This axle carries one free-running rear wheel of a patrol robot and does not turn itself. All positions are from the wheel's middle plane. Two 6003 bearings (17 mm bore, 10 mm wide) lie with their outer faces 21 mm either side of it and a spacer between them. They must be clamped endwise, by a washer with an 8.4 mm hole. Inboard, an aluminium beam takes the axle in a 20 mm reamed bore that starts at 103 mm and ends at 145 mm, with a 6.6 mm hole up through its lower wall at 123 mm. The wheel must come off from below by one screw. A step struck at full speed loads the wheel with 2.1 kN. Splashed by rain; 240 a year.

The longest lever decides the steel: 2.1 kN at the beam's face, 103 mm away, is 216 N m. On a 19.96 mm shank with a modulus of 781 mm³ that gives 277 MPa. S235 would yield; C45 at about 305 MPa holds. Zinc plating keeps the rain off.

The piece is turned from bar, 163.5 mm long. The outer 41.5 mm is 16.98 mm across for the bearings, and the step up to the shank is the shoulder that they rest on. The nose ends 0.5 mm inside the outer bearing's face, so the washer presses on the ring and not on the axle. An M8 thread 17 mm deep takes the end screw.

An M6 thread crosses the shank at 123 mm. One screw from under the beam pulls the axle down in its bore and fixes it endwise and against turning. The inner end is bevelled to find the bore.

The model, in build123d:

```python
"""Stub axle."""

import math
from collections import namedtuple
from build123d import *

Bore = namedtuple("Bore", "at along d depth kind sink", defaults=("plain", 0))
DOWN = (0, 0, -1)
RIGHT = (0, 1, 0)
BOTH = (-1, 1)
PITCH = {3: 0.5, 4: 0.7, 5: 0.8, 6: 1, 8: 1.25, 10: 1.5}  # ISO 261


def sin(a):
    return math.sin(math.radians(a))


def tan(a):
    return math.tan(math.radians(a))


HALF_TRACK = 258
AXLE_D = 20
STUB_END_Y = 115
STUB_BOLT_Y = 135
OMNI_END_Z = 21
STUB_END_Z = STUB_END_Y - HALF_TRACK
STUB_NOSE = [(8, OMNI_END_Z - 0.5), (8.49, OMNI_END_Z - 1), (8.49, -OMNI_END_Z), (AXLE_D / 2 - 0.02, -OMNI_END_Z)]
STUB_TAIL = [(9, STUB_END_Z), (AXLE_D / 2 - 0.02, STUB_END_Z + 1)]


def outline(points, plane=Plane.XY):
    """A closed sketch through (u, v) corners; a third number rounds that corner."""
    path = []
    for k, p in enumerate(points):
        here = Vector(*p[:2])
        if len(p) < 3 or p[2] <= 0:
            path.append([here])
            continue
        a, b = ((Vector(*points[(k + s) % len(points)][:2]) - here).normalized() for s in BOTH)
        half = a.get_angle(b) / 2
        path.append([here + a * (p[2] / tan(half)), here + (a + b).normalized() * (p[2] / sin(half) - p[2]), here + b * (p[2] / tan(half))])
    edges = []
    for before, corner in zip(path[-1:] + path, path):
        if (corner[0] - before[-1]).length > 1e-6:
            edges.append(Edge.make_line(before[-1], corner[0]))
        if len(corner) == 3:
            edges.append(Edge.make_three_point_arc(*corner))
    face = Face(Wire(edges))
    return plane * (face if face.normal_at().Z > 0 else -face)


def section_of(points):
    """The half section (radius, z) of a round piece."""
    return outline(points, Plane.XZ)


def facing(at, normal):
    return Plane(origin=at, z_dir=normal).location


def drill(holes):
    """Cuts holes into the piece being built. A blind thread is drilled three pitches deeper than it is tapped."""
    tools = []
    for h in holes:
        r, mouth = h.d / 2, max(h.sink, h.d) / 2
        wall = [(0, -1), (mouth, -1), *([(mouth, 0), (r, mouth - r)] if h.sink else []), (r, h.depth)]
        if h.kind == "blind":
            core, deep = r - PITCH[h.d] / 2, h.depth + 3 * PITCH[h.d]
            wall += [(core, h.depth), (core, deep), (0, deep + core / tan(59))]
        else:
            wall += [(0, h.depth)]
        tools.append(facing(h.at, h.along) * Solid.revolve(section_of(wall), 360, Axis.Z))
    add(tools, mode=Mode.SUBTRACT)


STUB_THREAD = Bore((0, 0, STUB_NOSE[0][1]), DOWN, 8, 17, "blind")
STUB_CROSS_HOLE = Bore((0, -AXLE_D / 2, STUB_BOLT_Y - HALF_TRACK), RIGHT, 6, AXLE_D, "tapped")

with BuildPart() as axle:
    revolve(section_of([(0, STUB_NOSE[0][1]), *STUB_NOSE, *STUB_TAIL[::-1], (0, STUB_END_Z)]), Axis.Z)
    drill([STUB_THREAD, STUB_CROSS_HOLE])

result = axle.part
```
